A greased sleeve, 50 mm outside, has four open slots that must be closed so that neither grease nor the loose pins and rollers inside can leave; the closing part turns and slides with the sleeve, and 20,000 are needed a year. Heights count from the ledge on which it stands: the sleeve ends at 56 mm and carries 1.5 mm O-rings in grooves 47.6 mm across, centred at 3 and 42 mm, while the pins reach 24.8 mm radius, travel between 12 and 32 mm, and each pushes outward with about 80 N at 8,000 rpm, its roller included. A loose flat ring and a spring seat, both with 52.3 mm bores, lie from 31.5 to 34.5 mm and must be centred by this part and keep it from lifting, and a spring with a 54 mm bore stands above them.

With only 80 N from each pin and its roller, a thin wall of mild steel is enough. The cover is a tube 52 mm outside with a 50.1 mm bore, so the wall is 0.95 mm. That bore squeezes the O-rings by (1.5 - 1.25) / 1.5 = 17%, and leaves 1 mm a side to the spring.

The lower end opens by 0.4 mm a side over 1.2 mm, which leads the O-rings in as the cover is pushed down.

A 54 mm collar sits under the flat ring, whose bore it cannot pass. Its top is at 31 mm, so the cover can lift by only 0.5 mm. The cone below the collar joins it to the thin wall.

The length of 55.5 mm ends just short of the sleeve. It is turned from S235 tube in one chucking and parted off, with the bore cut while the wall is still thick.

The model, in OpenSCAD:

```openscad
// Slot cover.

$fn = 192;

ANCHOR_L = 21;
NOSE_L = 31;  // from the sleeve's foot up to the plane from which HUB_TOP and WELL_Z count
HUB_TOP = 21.5;
WELL_Z = ANCHOR_L - NOSE_L;
SLEEVE_D = 50;
SLEEVE_L = NOSE_L + 46;
COVER_D = 52;
COVER_BORE = SLEEVE_D + 0.1;
COVER_L = SLEEVE_L - ANCHOR_L - 0.5;
COLLAR_D = 54;  // lies under the loose flat ring
COLLAR_T = 2;
COLLAR_TOP = HUB_TOP - WELL_Z - 0.5;
COVER_OUTSIDE = [
    [COVER_D / 2 - 0.2, COVER_L],
    [COVER_D / 2, COVER_L - 0.2],
    [COVER_D / 2, COLLAR_TOP],
    [COLLAR_D / 2, COLLAR_TOP],
    [COLLAR_D / 2, COLLAR_TOP - COLLAR_T],
    [COVER_D / 2, COLLAR_TOP - 2 * COLLAR_T],
    [COVER_D / 2, 0]
];
COVER_INSIDE = [  // with a lead-in for the O-rings
    [COVER_BORE / 2 + 0.4, 0],
    [COVER_BORE / 2, 1.2],
    [COVER_BORE / 2, COVER_L]
];

rotate_extrude()
    polygon(concat(COVER_OUTSIDE, COVER_INSIDE));
```
